Please close the outer end of a motor housing that is filled with helium at up to 2.5 MPa. All places are from the motor's axis.

- The housing is an aluminium tube, 99.9 mm outside, with a 2 mm O-ring in its own groove, centred 3 mm from the end.
- Eight M5×100 bolts pull the plate on. They run outside the tube at 55 mm radius, 42° and 58° above and below the horizontal on both sides. They need 10 mm of thread in the part beyond, which starts 90 mm from your outer face.
- Supply gas enters 42 mm to one side, return gas leaves 42 mm to the other. Each has a fitting with its own face seal and two M4×10 screws, 25 mm apart vertically, with 6 mm reaching into the plate.
- A supply pipe with an 8.9 mm end and O-ring plugs in from inside.
- A safety valve and an electrical socket, both M10×1 with a 10.5 × 1.5 mm O-ring, sit 32.5 mm above and below.
- The motor's earth wire needs an M4 screw inside.

300 a year.

The gas pushes with 2.5 MPa × 7,854 mm² = 19.6 kN, 2.45 kN a bolt. An 11 mm floor in 6061-T6, held by the bolts at 55 mm radius, bends to about 78 MPa (1.24 × 2.5 × 55² / 11²), far below its 276 MPa yield even with holes in it.

The plate is turned from bar, then drilled and tapped. A 104 mm hub with a 100 mm bore, 6 mm deep, takes the housing's end and its O-ring, past a chamfered mouth. The bolt flange is 124 mm across and 10 mm thick. The bolt heads sit on its outer face, unsunk, which gives the bolts their 10 mm of thread. Their 5.5 mm holes just miss the hub.

The M4 holes are blind, drilled 8.5 mm deep at full diameter. The drill's point goes 1 mm further, so 1.5 mm of metal keeps the helium in, which is ample across a 3.3 mm hole. The two M10×1 threads go through and are sealed by O-rings in 14 mm recesses, 1.15 mm deep.

Both gas holes are 9 mm. Only the supply hole has a lead-in, for the pipe's O-ring.

CAD program (FreeCAD, mm):

```python
"""Motor end plate."""

from math import cos, radians, sin

import FreeCAD as App
import Part
from FreeCAD import Vector

CLEAR = {4: 4.5, 5: 5.5, 6: 6.6}  # clearance holes
GLAND = {1.5: (1.15, 2), 2: (1.5, 2.65), 2.5: (1.9, 3.3), 3.5: (2.7, 4.7)}  # O-ring cord: depth, width
LEAD_IN = 0.7
EDGE = 0.3  # break on the cut edges that a hand meets
CAN_D = 100
CAN_SEAT = 6
END_D = 124
END_T = 10
END_FLOOR = 11
END_HUB = 104
TIE_R, LINE_Y, LINE_D, FITTING_R, FITTING_SEAL_D = 55, 42, 9, 32.5, 14
EARTH_AT = (15, 5)
ADAPTER_PITCH = 25


def polar(r, *angles):
    return [(r * cos(radians(a)), r * sin(radians(a))) for a in angles]


TIES = polar(TIE_R, *[side + up * a for side in (0, 180) for up in (-1, 1) for a in (42, 58)])
LINES, FITTINGS = [(LINE_Y, 0), (-LINE_Y, 0)], [(0, FITTING_R), (0, -FITTING_R)]  # supply, return; relief valve, receptacle
ADAPTER_HOLES = [(0, ADAPTER_PITCH / 2), (0, -ADAPTER_PITCH / 2)]
ADAPTER_SCREWS = [(y, z) for y, _ in LINES for _, z in ADAPTER_HOLES]


def rod(d, z0, z1, x=0, y=0):
    return Part.makeCylinder(d / 2, z1 - z0, Vector(x, y, z0))


def holes(piece, places, d, z0, z1):
    for x, y in places:
        piece = piece.cut(rod(d, z0, z1, x, y))
    return piece


def countersink(piece, d, mouth, size=LEAD_IN):
    return piece.cut(Part.makeCone(d / 2, d / 2 + size, size, mouth - Vector(0, 0, size)))


def rims(piece, *places):
    """The round edges at (diameter, z)."""
    return [
        e
        for e in piece.Edges
        if isinstance(e.Curve, Part.Circle)
        for d, z in places
        if abs(2 * e.Curve.Radius - d) < 0.25 and (e.Curve.Center - Vector(0, 0, z)).Length < 0.01
    ]


plate = rod(END_D, 0, END_T)
plate = plate.makeChamfer(0.5, rims(plate, (END_D, 0), (END_D, END_T)))
plate = plate.fuse(rod(END_HUB, 0, END_FLOOR + CAN_SEAT)).removeSplitter()
plate = plate.cut(rod(CAN_D, END_FLOOR, END_FLOOR + CAN_SEAT))
plate = plate.makeChamfer(0.8, rims(plate, (CAN_D, END_FLOOR + CAN_SEAT)))
plate = plate.makeChamfer(EDGE, rims(plate, (END_HUB, END_FLOOR + CAN_SEAT)))
plate = holes(plate, TIES, CLEAR[5], 0, END_T)
plate = holes(plate, LINES, LINE_D, 0, END_FLOOR)
plate = countersink(plate, LINE_D, Vector(LINE_Y, 0, END_FLOOR))
plate = holes(plate, FITTINGS, 10, 0, END_FLOOR)  # M10x1
plate = holes(plate, FITTINGS, FITTING_SEAL_D, 0, GLAND[1.5][0])
plate = holes(plate, [EARTH_AT], 4, END_FLOOR - 7.4, END_FLOOR)
plate = holes(plate, [EARTH_AT], 3.3, END_FLOOR - 8.5, END_FLOOR)
plate = holes(plate, ADAPTER_SCREWS, 4, 0, 7.2)
plate = holes(plate, ADAPTER_SCREWS, 3.3, 0, 8.5)

result = plate.removeSplitter()
Part.show(result)
```
